Two tyres on the right of a cargo robot throw mud and stones at its load, and one guard along the side must cover their tops. Taking the basket's side panel and the midpoint between the axles as datum, the tyres are centred 300 mm either way, are 410 mm across and reach from 13 to 127 mm out; the guard is welded to the panel and rests on three braces, at 0 and ±463 mm, whose tops lie 34.5 mm above the tyres and between 47 and 89 mm out. It may reach 190 mm out and 550 mm either way. People lean on its edge with 100 N between braces. 300 a year.

This is a long, light cover with one free edge, so it is 1.5 mm S235 sheet, laser-cut and folded once.

The flat part runs about 118 mm out from the panel. Then the sheet turns down at 45 degrees for another 20 mm out and 20 mm down. That takes it past the tyre's outer face at 127 mm and still leaves almost 15 mm above the tread.

The fold also stiffens the edge. The sloping lip alone has about 1,400 mm⁴ against bending between braces, where the flat sheet has 33. With 100 N midway in the 463 mm gap, 11.6 N m, the lip sees roughly 90 MPa.

The guard is 950 mm long and covers the tops of both tyres, though not their last 30 mm at each end. The lip's two corners are clipped by 26 mm. It is stitch-welded to panel and braces, then painted.

CAD program (build123d, mm):

```python
"""Right mudguard."""

from functools import cache
from build123d import *

SIDES = (1, -1)  # the guard's front and rear ends
BASKET_X = 280
BASKET_Y = 475
SKIN_T = 1.5
PANEL_X = BASKET_X + SKIN_T
GUARD_X = 400
GUARD_DROP = 20
GUARD_CLIP = 26
GUARD_LINE = [(0, -SKIN_T / 2), (GUARD_X - PANEL_X, -SKIN_T / 2), (GUARD_X - PANEL_X + GUARD_DROP, -SKIN_T / 2 - GUARD_DROP)]


def folded(line, thickness, radius, plane=Plane.XZ):
    """Section of a sheet bent along a centre line, with that inside radius."""
    with BuildSketch(plane) as section:
        with BuildLine():
            FilletPolyline(*line, radius=radius + thickness / 2)
        trace(line_width=thickness)
    return section.sketch


def mudguard(half):
    (x, z), skirt = GUARD_LINE[2], GUARD_CLIP
    with BuildPart() as guard:
        extrude(folded(GUARD_LINE, SKIN_T, SKIN_T), half, both=True)
        with BuildSketch(Plane((x, 0, z), x_dir=(1, 0, -1), z_dir=(1, 0, 1))):  # the skirt's corners are clipped
            for end in SIDES:
                Polygon(*[(-skirt, end * half), (1, end * (half - skirt - 1)), (1, end * half)][::end], align=None)
        extrude(amount=SKIN_T, both=True, mode=Mode.SUBTRACT)
    return guard.part


@cache
def make_right_mudguard():
    return mudguard(BASKET_Y)


result = make_right_mudguard()
```
